Two ball bearings, 15 mm across, sit in a stainless carrier and hold an 8 mm ball screw; this part clamps their outer rings. Measured up from the top bearing's face, which lies about level with the end of its seat, the carrier has an M20 × 0.75 thread for 6 mm. Only the outer ring, beyond 12.1 mm diameter, may be touched. The screw's nut, 16 mm across, is already on the screw above when the part is tightened. Its lower end has a 0.5 mm chamfer and two spanner flats, 14 mm apart. It is also to be stopped 3 mm above the bearing, where the motor can drive it down with 340 N. The part mustn't stand above the thread. 900 a year, indoors.

Brass turns cleanly and won't seize in a stainless thread. The ring is 6 mm high, as long as the carrier's thread.

At the bottom a nose 14.8 mm across and 1.5 mm long presses on the bearing. It is smaller than the 15 mm seat, so it still reaches the outer ring if the bearings stand slightly low. The bore is 12.5 mm, clear of everything that turns.

The same piece serves as the stop. A recess 16.5 mm across goes down to 3 mm above the bearing, and the nut dips into it and lands on its floor. At 340 N that makes about 7 MPa.

The nut is in the way of any ordinary driver. I cut a slot 3 mm wide and 2 mm deep across the rim, outside the 16.5 mm recess, so a tube key can pass over the nut and turn the ring.

CAD program (FreeCAD, mm):

```python
"""Clamp ring. The ball nut dips into it; a tube key that passes over the nut takes the slots in its rim."""

import FreeCAD as App
import Part
from FreeCAD import Vector

LEAD_IN = 0.5
BEARING_D = 15
ABUTMENT_D = 12.5
RING_THREAD = 20
RING_L = 6
RING_NOSE = 1.5
RING_RECESS_D, RING_FLOOR, RING_SLOT_W, RING_SLOT_DEEP = 16.5, 3, 3, 2


def half_section(*corners):
    points = [Vector(d / 2, 0, z) for d, z in corners]
    return Part.Face(Part.makePolygon(points + points[:1]))


RING_OUTSIDE = [
    (ABUTMENT_D, 0),
    (BEARING_D - 0.2, 0),
    (BEARING_D - 0.2, RING_NOSE),
    (RING_THREAD - 2 * LEAD_IN, RING_NOSE),
    (RING_THREAD, RING_NOSE + LEAD_IN),
    (RING_THREAD, RING_L),
]

section = half_section(*RING_OUTSIDE, (RING_RECESS_D, RING_L), (RING_RECESS_D, RING_FLOOR), (ABUTMENT_D, RING_FLOOR))
ring = section.revolve(Vector(0, 0, 0), Vector(0, 0, 1), 360)
slots = Part.makeBox(2 * RING_THREAD, RING_SLOT_W, RING_SLOT_DEEP,
                     Vector(-RING_THREAD, -RING_SLOT_W / 2, RING_L - RING_SLOT_DEEP))

result = ring.cut(slots)
Part.show(result)
```
